- Holds a display module from behind against a foam frame, inside the console of a laboratory instrument.
- Datum: middle of the module's back face.
- Module: 108 × 67 × 5.3 mm, 60 g, flat back. A connector stands 3 mm out of it at x ±10, y 20 to 26, and its cable leaves there.
- Two threaded posts, M3 and 6 mm across, at x ±58, y 0. Their ends are level with the module's back when the foam is squeezed from 1 mm to 0.7.
- Load: the foam's push and the module's weight.
- Dry, indoors. It must come off with a screwdriver or key when a display is replaced.
- 1,500 a year.

The posts end level with the module's back, so a flat strip is all that is needed: no bends, and the foam's squeeze is set by the posts instead of the screws. It is laser cut from 1.2 mm galvanised sheet, which needs no paint indoors, and tumbled so that no edge cuts the cable.

The strip is 126 × 30 mm with 4 mm corners. Its length carries 5 mm past each hole. Its half width of 15 mm stays 5 mm clear of the connector. Two 3.4 mm holes at x ±58 take M3 screws.

The module is stiffer than the strip, so it bears mainly with its two ends, 4 mm from the posts. The strip therefore sees little bending, and thicker sheet would bring nothing.

The model, in OpenSCAD:

```openscad
// Display strap.

$fn = 96;

CLEAR = 3.4;  // M3
SCREEN_AT = [70, 87.5];
DISPLAY_POSTS = [for (side = [-1, 1]) [SCREEN_AT[0] + side * 58, SCREEN_AT[1]]];
SHEET = 1.2;

x0 = -63;
x1 = 63;
y0 = -15;
y1 = 15;
thickness = SHEET;
holes = [for (post = DISPLAY_POSTS) [post[0] - SCREEN_AT[0], 0]];
radius = 4;
eps = 0.01;

module rounded(x0, x1, y0, y1, radius) {
    offset(r = radius)
        offset(delta = -radius)
            translate([x0, y0])
                square([x1 - x0, y1 - y0]);
}

difference() {
    linear_extrude(thickness)
        rounded(x0, x1, y0, y1, radius);

    for (p = holes)
        translate([p[0], p[1], -eps])
            cylinder(d = CLEAR, h = thickness + 2 * eps);
}
```
